- Upright wall in a robot's chest. One stands in front and one behind, 104 mm apart between their middles, and both are to be the same piece.
- Datum: the shoulder line at the middle plane.
- Below: a shelf 118 mm down, screwed from underneath with M4 at 0 and ±70 mm.
- Above: a roof 52 mm up, M4 at ±85 mm.
- Each side: a shoulder plate 140 mm out, two M4 at 24 mm above and below.
- Covers: one M3 a side, 104 mm out and 88 mm down.
- Front wall carries two computers (M3, 76 × 88 mm, centred ±50 across, 45 down). Rear wall carries a circuit board (M3, 140 × 70 mm, 45 down), two 40 mm fans (±75 across, 22 up) and a resistor (two M4, 44 mm apart, 117 across).
- Cables cross both walls.
- Each arm puts up to 123 N m into its shoulder plate about the shoulder's axis, and some 140 N m about a fore-and-aft axis when it lifts sideways.
- 200 a year.

Shelf, roof, shoulder plates and covers meet this wall at its edges, so its thickness comes from the threads. In 8 mm of 7075 an M4 tapped into the edge has 2 mm of metal on each side. The blank is laser-cut, then drilled and tapped in a jig from the face and all four edges, and anodised.

The shoulders set the width of 280 mm at the top. Below them the wall steps in to 208 mm, where the covers' screws sit and the arm cables pass.

Each shoulder's 123 N m goes into four M4, two in each wall, 57 mm from the shoulder's axis. That is 540 N a screw. An arm that lifts sideways turns about an axis 75 mm outside the walls, also with 123 N m, and at the plate the weight of some 24 kg of arm and load adds 18 N m. Over the 48 mm between upper and lower screws these 141 N m pull each of the two upper ones with 1.5 kN. An M4 of class 12.9 clamps with some 6 kN, so the plate stays tight on the walls.

One hole pattern serves front and rear, so each wall has some unused holes. A 92 × 28 mm window at the top passes the computers' cables, and two of 38 × 88 mm just above the shelf pass the supply.

The part in build123d (millimetres):

```python
"""Bulkhead. Front and back are alike: one carries the computers, the other the power board, the fans and the brake resistor.
Drawn lying flat: x runs across from the middle plane, y up from the shoulder line, and z = 0 is the face toward the other wall."""

import math
from types import SimpleNamespace as Sizes
from build123d import *

PITCH = {2: 0.4, 2.5: 0.45, 3: 0.5, 4: 0.7, 5: 0.8, 6: 1, 8: 1.25, 10: 1.5}  # ISO 261
FLANK = Sizes(x=72, t=6, top=-118, screws=(-50, -25, 0, 25, 50), covers=((65, -317), (65, -185)))
BULKHEAD = Sizes(x=48, t=8, y=140, foot=104, top=52, foot_screws=(-70, 0, 70), side_screws=(-24, 24), top_screws=(-85, 85), cover_z=-88)
COMPUTER = Sizes(w=88, h=100, t=34, y=50, z=-45, screws=((-38, -44), (38, 44), (-38, 44), (38, -44)))
POWER_BOARD = Sizes(w=150, h=80, z=-45, lift=8, screws=((-70, -35), (70, -35), (-70, 35), (70, 35)), bus=(44, -10), fans=((57, 34), (-59, 34)))
FAN = Sizes(size=40, t=10, y=75, z=22, holes=32)
UNIT_HOLES, RESISTOR_Y = ((-22, 0), (22, 0)), 117  # the brake resistor stands on the rear bulkhead's wing, behind a vent and clear of the battery
TOP = Plane.XY
HANGING = (Align.CENTER, Align.CENTER, Align.MAX)
CUT = Mode.SUBTRACT


def top(z):
    return TOP.offset(z)


def flank(y):
    """The face at y that looks away from y = 0; points on it are (x, z), with z turned round where y is above 0."""
    return Plane(origin=(0, y, 0), x_dir=(1, 0, 0), z_dir=(0, math.copysign(1, y), 0))


def end(x, way=None):
    """The face at x that looks along way; points on it are (y, z), with y turned round on a face that looks back."""
    way = way or math.copysign(1, x)
    return Plane(origin=(x, 0, 0), x_dir=(0, way, 0), z_dir=(way, 0, 0))


def outline(*corners):
    """A face inside straight lines from corner to corner (x, y, radius)."""
    points = [Vector(c[0], c[1]) for c in corners]
    edges, stops = [], []
    for k, corner in enumerate(corners):
        p, r = points[k], corner[2] if len(corner) > 2 else 0
        a, b = (points[k - 1] - p).normalized(), (points[(k + 1) % len(points)] - p).normalized()
        half = math.radians(a.get_angle(b)) / 2
        run = r / math.tan(half)
        stops.append((p + a * run, p + (a + b).normalized() * (r / math.sin(half) - r) if r else None, p + b * run))
    for (first, middle, last), following in zip(stops, stops[1:] + stops[:1]):
        if middle is not None:
            edges.append(Edge.make_three_point_arc(first, middle, last))
        if (following[0] - last).length > 1e-6:
            edges.append(Edge.make_line(last, following[0]))
    return Face(Wire(edges))


def both_sides(*corners):
    """The corners of one half, followed by their mirror image about x = 0."""
    return *corners, *((-c[0], *c[1:]) for c in reversed(corners) if c[0])


def oblong(x0, x1, y0, y1, r=0):
    return outline((x0, y0, r), (x1, y0, r), (x1, y1, r), (x0, y1, r))


def slab(plane, face, start, stop, mode=Mode.ADD):
    """Extrudes a sketch between two heights above its plane."""
    extrude(plane.offset(start) * face, amount=stop - start, dir=plane.z_dir, mode=mode)


def drill(plane, points, d, depth):
    with Locations(*[plane * Pos(*p) for p in points]):
        Cylinder(d / 2, depth, align=HANGING, mode=CUT)


def tap(plane, points, m, depth):
    """Blind threads, with the core hole three pitches deeper."""
    drill(plane, points, m, depth)
    drill(plane, points, round(m - PITCH[m], 1), depth + 3 * PITCH[m])


COMPUTER_SCREWS = [(s * COMPUTER.y + y, COMPUTER.z + z) for s in (1, -1) for y, z in COMPUTER.screws]
POWER_SCREWS = [(y, POWER_BOARD.z + z) for y, z in POWER_BOARD.screws]
FAN_HOLES = [(s * FAN.holes / 2, s * FAN.holes / 2) for s in (1, -1)]

b = BULKHEAD
with BuildPart() as plate:
    slab(TOP, outline(*both_sides((b.foot, FLANK.top), (b.foot, -66, 12), (b.y, -36, 4), (b.y, b.top, 6))), 0, b.t)
    slab(TOP, oblong(-46, 46, 10, 38, 8), 0, b.t, CUT)
    for s in (1, -1):
        slab(TOP, oblong(s * 22, s * 60, -110, -22, 6), 0, b.t, CUT)
        drill(top(b.t), [(s * RESISTOR_Y, z) for z, _ in UNIT_HOLES], 4, b.t)
        drill(top(b.t), [(s * FAN.y, FAN.z)], FAN.size - 4, b.t)
        drill(top(b.t), [(s * FAN.y + y, FAN.z + z) for y, z in FAN_HOLES], 3, b.t)
        tap(end(s * b.y), [(s * z, b.t / 2) for z in b.side_screws], 4, 11)
        tap(end(s * b.foot), [(s * b.cover_z, b.t / 2)], 3, 7)
    drill(top(b.t), COMPUTER_SCREWS + POWER_SCREWS, 3, b.t)
    tap(flank(FLANK.top), [(y, b.t / 2) for y in b.foot_screws], 4, 11)
    tap(flank(b.top), [(y, -b.t / 2) for y in b.top_screws], 4, 8)

result = plate.part
```
